In a robot joint, this part holds the outer ring of a 30 x 41 x 5 mm crossed roller bearing in its case and keeps the grease in around a 33 mm turning hub, under tilting loads of up to 13 Nm. Counted forward from the case's front face, the bearing stands 1 mm proud and its inner ring, which turns, reaches out to 35.2 mm diameter; the link's lip, with a 39.2 mm opening, must rest on this part at 2 mm and is itself 2 mm thick; the clamp in front of it has a recess of 39.1 mm diameter that ends at 5.9 mm. The 52 mm case has four M2 threads on a 45.5 mm circle (0, 120, 180, 300°), six M2.5 threads on 46.5 mm (from 30°) for the link's clamp, and 2 mm dowels on the same circle at 60 and 240°; fifteen a year, with no shimming.

No shimming means that the part must touch the bearing before it touches the case. Its recess is therefore 0.8 mm deep over a ring that stands 1 mm proud, which leaves 0.2 mm at the case at nominal size.

I turn it from aluminium tube. The land bears on the outer ring from 37 mm diameter outward; inside that it is relieved by 0.5 mm, clear of the turning ring.

A 39 mm neck passes through the link's lip and holds the seal. Its groove is 1.7 mm deep from the hub's surface for a 2 mm O-ring, a squeeze of 15 %.

Four countersunk M2 screws hold the bearing while the joint is tested on the bench. Their heads lie flush, so the link's lip sits flat. In service the six clamp screws pass through the 1.8 mm flange and press it on the ring as well.

The part in CadQuery (millimetres):

```python
"""Small retainer. z = 0 lies on the hub's face, 17.5 mm in front of the case's front face, and z points forward. The nose is the link's clamp."""

import math
import cadquery as cq

DOWEL_D = 2
RETAINER_FRONT = -15.5
SEAL_AT = -13.9
GROOVE_W = 2.65
GROOVE_DEEP = 1.7
RING_FRONT = -16.5
CASE_FACE, NECK_TOP, NECK_WALL = -17.5, -11.8, 3
RETAINER_BACK = CASE_FACE + 0.2  # the retainer's flange stops short of the case, so that it bears on the outer ring alone


class SMALL:
    hub = 33
    m = 2.5
    nose_pcd = 46.5
    scallops = 18
    case = 52
    ring = (30, 41)


CLEAR = {2: 2.2, 2.5: 2.9, 3: 3.4, 4: 4.5, 5: 5.5, 6: 6.6}
SINK = 2.24  # ISO 10642 head, in diameters


def polar(r, angle):
    return r * math.cos(math.radians(angle)), r * math.sin(math.radians(angle))


def circle_of(pcd, count, start=0):
    return [polar(pcd / 2, start + 360 * k / count) for k in range(count)]


def nose_screws(s):
    return circle_of(s.nose_pcd, s.scallops // 3, 30)


def case_dowels(s):
    """Each lies midway between two of the nose's screws."""
    return circle_of(s.nose_pcd, 2, 30 + 180 / len(nose_screws(s)))


def retainer_screws(s):
    """One each side of both dowels, between the nose's screws."""
    pitch = 360 / len(nose_screws(s))
    return [at for k in (-0.5, 1.5) for at in circle_of(s.nose_pcd - 1, 2, 30 + k * pitch)]


def neck_d(s):
    return s.hub + 2 * NECK_WALL


def retainer_profile(s):
    """Half the section, as corners (radius, z), with the seal's groove in the bore."""
    bore, rim, recess, land = (s.hub + 1) / 2, (s.case - 0.1) / 2, (s.ring[1] + 0.1) / 2, RING_FRONT
    neck, lip, groove = neck_d(s) / 2, (s.hub + 4) / 2, s.hub / 2 + GROOVE_DEEP
    return [
        (bore, NECK_TOP), (neck - 0.3, NECK_TOP), (neck, NECK_TOP - 0.3),
        (neck, RETAINER_FRONT), (rim - 0.4, RETAINER_FRONT), (rim, RETAINER_FRONT - 0.4),
        (rim, RETAINER_BACK), (recess, RETAINER_BACK), (recess, land),
        (lip, land), (lip, land + 0.5), (bore, land + 0.5),
        (bore, SEAL_AT - GROOVE_W / 2), (groove, SEAL_AT - GROOVE_W / 2),
        (groove, SEAL_AT + GROOVE_W / 2), (bore, SEAL_AT + GROOVE_W / 2),
    ]


s = SMALL

result = (
    cq.Workplane("XZ")
    .polyline(retainer_profile(s)).close()
    .revolve(360, (0, 0, 0), (0, 1, 0))
    .copyWorkplane(cq.Workplane("XY", origin=(0, 0, RETAINER_FRONT)))
    .pushPoints(retainer_screws(s)).cskHole(CLEAR[2], SINK * 2, 90)
    .pushPoints(nose_screws(s)).hole(CLEAR[s.m])
    .pushPoints(case_dowels(s)).hole(CLEAR[DOWEL_D])
)
```
